We want to mount a two-finger gripper with a round shank on a robot flange to ISO 9409-1-50-4-M6.

Measured from the flange face: the flange has a 31.5 mm centring bore, four M6 threads on a 50 mm circle with 7 mm of usable depth, and a 6 mm dowel on the same circle, midway between two threads, standing 6 mm out. The gripper's shank is 31.95 mm in diameter and 17 mm long, below a flat shoulder 66 mm across.

Worst load is 10 kg at the fingertips, 250 mm from the flange. The gripper must come off with one key, while your part stays on the arm so that the taught points survive. Keep it short, because length costs payload. 10 a year.

Everything here is round and concentric, so it is turned from 6061: a disc 71 mm across and 22 mm thick with a 31.4 mm spigot for the flange. The holes are counterbored on the mill and tapped in a jig. Only the outer edge is painted, and the rest is masked: a coat 0.05 mm thick would take 0.1 mm from the socket, where the shank has 0.05 mm of play.

The socket is 32 mm wide and 18 mm deep, so the gripper's shoulder seats on the rim before the shank touches bottom. Two opposite M6 set screws grip the shank, and one key frees it. On a plain round shank the angle would have to be set anew each time, and the taught points would be lost. So the set screws have 90 degree cone points, and the gripper's designer is asked for two opposite 90 degree spots in the shank of each gripper, spares too: 4 mm wide, 8.8 mm below the shoulder, and in line with the marks that the points leave once the angle is set. The screws stand 9 mm below the shoulder, so their points draw it onto the rim. With these spots the gripper comes back at the same angle, and the taught points survive. It would also go on half a turn round, so a line scribed across both edges shows the right way. The load tips the shank about its middle with 10 x 9.81 x 0.236 = 23.2 N m, about 1,360 N at each end of its 17 mm, so the grip of the set screws must be tried.

Four M6 x 20 screws are sunk under the shoulder. They clamp 14 mm and leave 6 mm in the flange's 7 mm of thread. Their counterbores leave 3.25 mm of wall to the socket. An 8 mm deep hole takes the dowel, which fixes the angle.

The model, in OpenSCAD:

```openscad
// Tool adapter.

$fn = 96;

TOOL_FLANGE_CIRCLE = 50;  // ISO 9409-1-50-4-M6
TOOL_PILOT = 31.5;
TOOL_DOWEL = 6;
TOOL_ADAPTER = 22;
CLEARANCE = 6.6;
CAP_HEAD = 10;
SCREW_SEAT = 14;  // where the heads bear
SET_SCREW = 6;
SET_SCREW_HEIGHT = 13;
eps = 0.01;

module body() {
    rotate_extrude($fn = 192)
        polygon([
            [0, -4],
            [TOOL_PILOT / 2 - 0.55, -4],
            [TOOL_PILOT / 2 - 0.05, -3.5],
            [TOOL_PILOT / 2 - 0.05, 0],
            [35.5, 0],
            [35.5, TOOL_ADAPTER - 1],
            [34.5, TOOL_ADAPTER],
            [16.5, TOOL_ADAPTER],
            [16, TOOL_ADAPTER - 0.5],
            [16, 4],
            [0, 4]
        ]);
}

// Clearance holes, with their counterbores
module tool_screws() {
    for (a = [45 : 90 : 315])
        rotate([0, 0, a])
            translate([TOOL_FLANGE_CIRCLE / 2, 0, 0]) {
                translate([0, 0, -eps])
                    cylinder(d = CLEARANCE, h = SCREW_SEAT + 2 * eps);
                translate([0, 0, SCREW_SEAT])
                    cylinder(d = CAP_HEAD + 1.5, h = 10);
            }
}

module tool_dowel() {
    translate([0, TOOL_FLANGE_CIRCLE / 2, -eps])
        cylinder(d = TOOL_DOWEL + 0.1, h = 8 + eps);
}

// their cone points sit in spots in the gripper's shank
module tool_set_screws() {
    for (a = [0, 180])
        rotate([0, 0, a])
            translate([14, 0, SET_SCREW_HEIGHT])
                rotate([0, 90, 0])
                    cylinder(d = SET_SCREW, h = 23);
}

difference() {
    body();
    tool_screws();
    tool_dowel();
    tool_set_screws();
}
```
